On a 40 mm drive shaft, a pinion has to stay at a set distance from the reducer. Something must fill the space between them.

Measured from the reducer's middle, its hollow output hub ends at 77.5 mm. The hub's end face is a ring from 40 to 60 mm in diameter. The pinion's inner face must lie at 372 mm; its bore has a chamfer that opens to 42 mm, and its flat face reaches well past 60 mm. All of them turn together at up to 36 rpm.

The teeth are straight, so there is no steady thrust; allow 500 N for knocks. The part is slid on by hand over the bare shaft during assembly. Damp, dusty hall. 20 a year.

A length of tube fills the gap; nothing needs machining if a stock size fits. Seamless tube of 48.3 × 4 mm has a 40.3 mm bore in name only: the trade allows 0.5 mm less outside and an eighth more wall, which leaves 47.8 − 2 × 4.5 = 38.8 mm, 1.2 mm too small for the 40 mm shaft. So the wall is 3.2 mm, also a stock size. The bore is 41.9 mm, and at worst 47.8 − 2 × 3.6 = 40.6 mm, which slides over the shaft by hand. Its outside is smaller than the hub's 60 mm ring, so it bears there, and at the pinion, even hanging 1 mm off centre, it still has about 2 mm of wall outside the 42 mm chamfer.

The length is 372 − 77.5 = 294.5 mm, sawn square at both ends. This size places the pinion, so it is the only one to check.

The 3.2 mm wall's section is about 450 mm², so 500 N gives about 1 MPa, and plain S235 is ample. It is painted against the damp. A collar clamped on the shaft would also hold the pinion, but it could slip, and would have to be measured into place.

CAD program (FreeCAD, mm):

```python
"""Shaft sleeve, along z from the end face of the reducer's hub (z = 0) to the pinion."""

import FreeCAD as App
import Part
from FreeCAD import Vector

LIFT_FACE = 56
MAST_X = 400
SLEEVE, REDUCER_HUB = (48.3, 3.2), 77.5  # the tube's outside and wall; the hub's end from the reducer's middle
SLEEVE_L = MAST_X - LIFT_FACE / 2 - REDUCER_HUB


def disc(diameter, z0, z1):
    """Makes a cylinder from z0 to z1."""
    return Part.makeCylinder(diameter / 2, z1 - z0, Vector(0, 0, z0))


outside = SLEEVE[0]
inside = SLEEVE[0] - 2 * SLEEVE[1]
z0 = 0
z1 = SLEEVE_L

result = disc(outside, z0, z1).cut(disc(inside, z0, z1))
Part.show(result)
```
